Between a cloth roof and the flat metal front below it, an outdoor exhibit needs a strip that keeps rain out; one is made a year. Seen from the front, take the middle and the front's upper edge as datum. The roof's edge stands 47 mm up at the middle and falls in straight lines to 30 mm at 785 mm left, where a gap for a crane begins, and to 25 mm at 1,000 mm right, where a corner trim begins. The trim's top lies 10 mm below the front's upper edge, and the front itself ends at 1,040 mm right. A small camera is taped on at 553 mm left, 12 mm up, and its 4 mm lead passes through behind it and runs, without a plug between, to a socket fixed in the frame. The roof comes off at every move.

As the roof is taken off at every move, the strip should go with it. So it is cut from the same kind of coated polyester, 1 mm thick, and seamed to the roof's edge. Coated cloth does not fray, which means a knife-cut edge needs no hem. A laser is ruled out, as the usual PVC coating gives off hydrogen chloride under it.

The upper edge follows the two slopes and peaks at the middle. As far as the trim, the lower edge is straight and hangs 15 mm below the front's upper edge. That overlap sheds water outside the metal and gives hook-and-loop tape a place to hold. The strip is therefore 62 mm high at its peak, 45 mm at the left end and 40 mm where the trim begins.

If the strip stopped at the trim, 40 mm short of the front's right end, it would leave an opening there, 25 mm high, that lets rain in. So it runs on to 1,040 mm right, which makes it 1,825 mm long. Beyond 1,000 mm its lower edge hangs only 8 mm below the front's upper edge, so that it clears the trim by 2 mm, and at its right end it is 32 mm high.

One 8 mm hole lets the camera's 4 mm lead through with room to spare, and the camera's foot covers it. But with a closed hole the lead would tie the strip to the frame, and the roof could not come off until the lead was unwired. So a slit of 23 mm, a single knife cut, runs from the hole straight down to the lower edge, and no tape on the strip crosses it. The camera's foot, 42 mm across, covers the slit down to where metal lies behind it. The camera, held by hook-and-loop tape, is peeled off at a move and stays behind with its lead.

CAD program (OpenSCAD, mm):

```openscad
// Front valance, seen from the front: x runs to the right from the middle, and y up from the ground, so that the front's upper edge lies at y = TOP.

$fn = 96;

HOOP = [30, 30, 2];
SKIN = 2;
CLOTH = 1;
TOP = 4130;
FRONT_Y = 1805;
FRONT_X = 1040;
CRANE_GAP_X = -785;
ROOF_CAMERA = [-553, TOP + 12];
STRIP = [40, 40, 2];
RING_R = 1992;
GORE = 30;
HEM = 15;
TRIM_HEM = 8;  // over the corner trim, whose top lies 10 below the front's upper edge
SLIT = 0.5;  // a single knife cut, drawn so wide
SKIN_R = RING_R - CLOTH;
HOOP_R = SKIN_R - CLOTH - HOOP[0] / 2;
ROOF_SLOPE = 15;
ROOF_EDGE = TOP + HOOP[1];
ROOF_R = RING_R + 2 * CLOTH;
ROOF_APEX = ROOF_EDGE + ROOF_R * tan(ROOF_SLOPE);
CLEAT = [30, 50, 4];
FOOT_R = HOOP_R - HOOP[0] / 2;
FRONT_FOOT_R = FRONT_Y - CLEAT[0] - 3;

// A point in plan, at an angle from the front.
function polar(r, angle) = [r * sin(angle), -r * cos(angle)];

// Where the truss under a roof seam ends: on the wall, or at the front on the core.
function foot_r(seam) = seam % 360 == 0 ? FRONT_FOOT_R : FOOT_R;

FRONT_EDGE = FRONT_Y + SKIN + CLOTH;

// How much a seam falls for each mm from the apex; all are equally high over their feet.
function seam_fall(seam) = tan(ROOF_SLOPE) * cos(GORE / 2) * FOOT_R / foot_r(seam);

// The direction of a seam, down from the apex.
function seam_dir(seam) = concat(polar(1, seam), [-seam_fall(seam)]);

// The normal of the gore whose middle lies at that angle.
function gore_normal(gore) = cross(seam_dir(gore - GORE / 2), seam_dir(gore + GORE / 2));

// The height of the gore's underside over a point in plan.
function roof_z(x, y, gore) =
    let (normal = gore_normal(gore))
    ROOF_APEX - (x * normal[0] + y * normal[1]) / normal[2];

top = [
    for (x = [FRONT_X, 0, CRANE_GAP_X])
        [x, roof_z(x, -FRONT_EDGE, x >= 0 ? GORE / 2 : -GORE / 2)]
];

// The slit runs from the camera's hole to the lower edge, so that the strip comes off over the lead
hole_x = ROOF_CAMERA[0];
hole_y = ROOF_CAMERA[1];
slit = [
    [hole_x - SLIT / 2, TOP - HEM],
    [hole_x - SLIT / 2, hole_y],
    [hole_x + SLIT / 2, hole_y],
    [hole_x + SLIT / 2, TOP - HEM]
];
foot = concat(
    [[CRANE_GAP_X, TOP - HEM]],
    slit,
    [
        [FRONT_X - STRIP[0], TOP - HEM],
        [FRONT_X - STRIP[0], TOP - TRIM_HEM],
        [FRONT_X, TOP - TRIM_HEM]
    ]
);

linear_extrude(height = CLOTH)
    difference() {
        polygon(concat(foot, top));
        translate(ROOF_CAMERA) circle(d = 8);
    }
```
